Each of a toy car's four dry shock absorbers has a half body that still needs its lid, which shuts in the rod's piston and stops it at both ends of its stroke. Measured from the upper eye along the shock (x), with the flat joint at z = 0, the half body has a shoulder that ends at x = 6.9, two 1.9 mm holes, 2.6 mm deep, at x = 9.5, y = ±3.6, and between them a 1.6 mm hole for a 2 mm tapping screw; the 6 mm piston on its 3.5 mm rod must stop at x = 16 and x = 29. A spring, 9.8 mm inside and 11.4 outside, bears at x = 14.5 with up to 5.3 N and surrounds all that lies beyond, hard landings add blows on the stops, and 800,000 lids are needed a year for dusty, dry ground.

Only the head is free of the spring, so that is where the lid is screwed down. A block 11.4 mm wide and 4 mm high takes the screw, and two 1.8 mm pegs beside it carry the piston's blows into the half body.

Beyond the head the lid is half a barrel of 9.2 mm. It lies 0.3 mm inside the spring, which thereby also keeps the far ends from gaping by more than 0.6 mm. The chamber is 6.2 mm wide, which gives the piston 0.1 mm all round and leaves a 1.5 mm wall. It runs from x = 16 to 29, so its two end faces are the stops. The last 2.2 mm narrow to 3.7 mm and guide the rod. A half flange of 12 mm gives the spring its full seat.

With the joint on the shock's axis nothing is undercut. The lid is moulded in ABS by a plain two-part tool.

CAD program (build123d, mm):

```python
"""Shock cover."""

from build123d import *

CUT = Mode.SUBTRACT
DRAFT = 1
PLAY = 0.1
SMALL_CLEAR = 2.2
SHOCK_HEAD, SHOCK_HEAD_W, SHOCK_HEAD_T, SHOCK_SCREW_X, SHOCK_SHOULDER = (5.5, 14.5), 11.4, 8, 9.5, 1.4
BARREL_D, BARREL_END, CHAMBER, CHAMBER_D, GLAND_D = 9.2, 31.2, (16, 29), 6.2, 3.7  # the barrel's outside diameter and far end; the chamber's ends and bore; the rod's bore
SEAT_D = 12


def disc(d, at=(0, 0)):
    with BuildSketch() as s:
        with Locations(at):
            Circle(d / 2)
    return s.sketch


def shape(points, r=0):
    area = sum(a[0] * b[1] - a[1] * b[0] for a, b in zip(points, [*points[1:], points[0]]))
    with BuildSketch() as s:
        Polygon(*(points if area > 0 else points[::-1]), align=None)
        if r:
            fillet(s.vertices(), r)
    return s.sketch


def plate(x0, x1, y0, y1, r=0):
    return shape([(x0, y0), (x1, y0), (x1, y1), (x0, y1)], r)


def drafted(outline, z0, z1, draft=DRAFT):
    """The outline at z0, extruded to z1 and narrowing on its way."""
    with BuildPart() as p:
        extrude(outline, abs(z1 - z0), dir=(0, 0, 1), taper=draft)
        if z1 < z0:
            mirror(about=Plane.XY, mode=Mode.REPLACE)
    return Pos(0, 0, z0) * p.part


def straight(outline, z0, z1):
    return drafted(outline, z0, z1, 0)


def turned(*profile):
    """A profile of (r, z) revolved about z; a pair of points is an arc through the first to the second."""
    with BuildPart() as p:
        with BuildSketch(Plane.XZ):
            with BuildLine():
                here = profile[0]
                for step in (*profile[1:], profile[0]):
                    arc = isinstance(step[0], tuple)
                    ThreePointArc(here, *step) if arc else Line(here, step)
                    here = step[1] if arc else step
            make_face()
        revolve(axis=Axis.Z)
    return p.part


ALONG_X = Rot(0, 90, 0)
SHOCK_PEGS = [(SHOCK_SCREW_X, 3.6), (SHOCK_SCREW_X, -3.6)]


def shock_shell(side, start):
    """Half of a shock's body, on that side of z = 0."""
    end, r, room, gland = SHOCK_HEAD[1], BARREL_D / 2, CHAMBER_D / 2, GLAND_D / 2
    with BuildPart() as p:
        add(ALONG_X * turned((0, end - 1.6), (SEAT_D / 2, end - 1.4), (SEAT_D / 2, end - 0.05), (r, end), (r, BARREL_END - 0.8), (r - 0.6, BARREL_END - 0.1), (0, BARREL_END)))
        add(ALONG_X * turned((0, CHAMBER[0] - 0.1), (room, CHAMBER[0]), (room, CHAMBER[1]), (gland, CHAMBER[1] + 0.05), (gland, BARREL_END), (0, BARREL_END)), mode=CUT)
        split(bisect_by=Plane.XY)
        add(drafted(plate(start, end - 0.6, -SHOCK_HEAD_W / 2, SHOCK_HEAD_W / 2, 1), 0, SHOCK_HEAD_T / 2, 3))
        if side < 0:
            mirror(about=Plane.XY, mode=Mode.REPLACE)
    return p.part


with BuildPart() as p:
    add(shock_shell(1, SHOCK_HEAD[0] + SHOCK_SHOULDER + PLAY))
    for at in SHOCK_PEGS:
        add(drafted(disc(1.8, at), 0, -2, 3))
    add(straight(disc(SMALL_CLEAR, (SHOCK_SCREW_X, 0)), 0, SHOCK_HEAD_T / 2), mode=CUT)

result = p.part
```
